An electrical housing with a flat front must sit behind a round tool holder, and this piece fills the gap. Heights are from the holder's tool face, distances from its axis. The holder is 63 mm in diameter and 40 mm high. The housing's front face stands 41.5 mm behind the axis; it is 44 mm wide and starts at height 11.8 mm. Four steel sleeves, 4.5 mm across, run from the holder through both parts: at 16.5 mm either side, height 36 mm, and at 12.5 mm either side, height 16.5 mm. A robot plate slides over the holder's top, so stay below 40 mm. Parking arms pass on both sides: between heights 21 and 30 mm keep within 18 mm of the centre. Screws clamp the stack with about 300 N each, and a knock on the housing presses the lower edge with some 100 N. Indoors, 300 a year.

This is a spacer in compression, near live contacts, so ABS is strong enough and insulates. At 300 a year it is milled: outline and holes from the flat side, then the hollow from the other.

The hollow has the holder's own 63 mm diameter, so the piece beds on the round and cannot rock. At the centre that leaves 41.5 − 31.5 = 10 mm of thickness. The sides reach forward as horns; I cut them off at 18.3 mm overall, where they would otherwise end in a sharp edge.

Between the arms the sides draw in to a waist 32.4 mm wide, with 2.5 mm radii at its corners. Above and below it the piece widens again to 44 and 43 mm, which gives the sleeves their walls and spreads the knock. The top is at 39.5 mm, 0.5 mm under the sliding plate.

The sleeves' holes are 4.6 mm, a close fit that sets the position without pressing.

CAD program (FreeCAD, mm):

```python
"""Saddle. x runs across and y is the height from the holder's tool face; z = 0 is the flat face against the housing, and the holder's axis lies at z = -41.5."""

import FreeCAD as App
import Part
from FreeCAD import Vector

EDGE = 0.3  # broken edges
OUTER_D = 63
HOLDER_H = 40
BLOCK_Y = 41.5  # from the holder's axis to the housing's front face
BLOCK_HALF = 22
BLOCK_CHIN = 35
WAIST_HALF, WAIST_R = 16.2, 2.5
WAIST_TOP = 31.5
WAIST_BOTTOM = 19.2
FOOT_HALF, FOOT_TOP, FOOT_R = 21.5, 16.8, 1.5
FOOT_BOTTOM = 11.8
SADDLE_TOP, SADDLE_R = 39.5, 2
SADDLE_T = 18.3  # over its blunted horns
SPACER_HOLE = 4.6
FIX_UPPER_X, FIX_UPPER_Z = 16.5, 36
FIX_LOWER_X, FIX_LOWER_Z = 12.5, 16.5  # inboard here to miss M6 threads in the holder
FIXINGS = [(side * x, z) for x, z in
           ((FIX_UPPER_X, FIX_UPPER_Z), (FIX_LOWER_X, FIX_LOWER_Z)) for side in (1, -1)]


def both_sides(half):
    """A closed outline from its right half."""
    return [*half, *((-x, y) for x, y in reversed(half)), half[0]]


def rounded(corners, thickness):
    """A symmetric block, down from z = 0, from the corners (x, y, radius) of its right half."""
    outline = Part.makePolygon([Vector(x, y, 0) for x, y in both_sides([(x, y) for x, y, _ in corners])])
    block = Part.Face(outline).extrude(Vector(0, 0, -thickness))
    for x, y, radius in corners:
        if radius:
            edges = [e for e in block.Edges
                     if abs(abs(e.CenterOfMass.x) - x) + abs(e.CenterOfMass.y - y) < 1e-6]
            block = block.makeFillet(radius, edges)
    return block


BLOCK_BASE = [(FOOT_HALF, FOOT_BOTTOM, FOOT_R), (FOOT_HALF, FOOT_TOP, FOOT_R), (WAIST_HALF, WAIST_BOTTOM, WAIST_R),
              (WAIST_HALF, WAIST_TOP, WAIST_R), (BLOCK_HALF, BLOCK_CHIN, EDGE)]
SADDLE_OUTLINE = [*BLOCK_BASE, (BLOCK_HALF, SADDLE_TOP, SADDLE_R)]

saddle = rounded(SADDLE_OUTLINE, SADDLE_T)
saddle = saddle.cut(Part.makeCylinder(OUTER_D / 2, 2 * HOLDER_H, Vector(0, -HOLDER_H / 2, -BLOCK_Y), Vector(0, 1, 0)))
for x, z in FIXINGS:
    saddle = saddle.cut(Part.makeCylinder(SPACER_HOLE / 2, SADDLE_T + 2, Vector(x, z, -SADDLE_T - 1)))

result = saddle
Part.show(result)
```
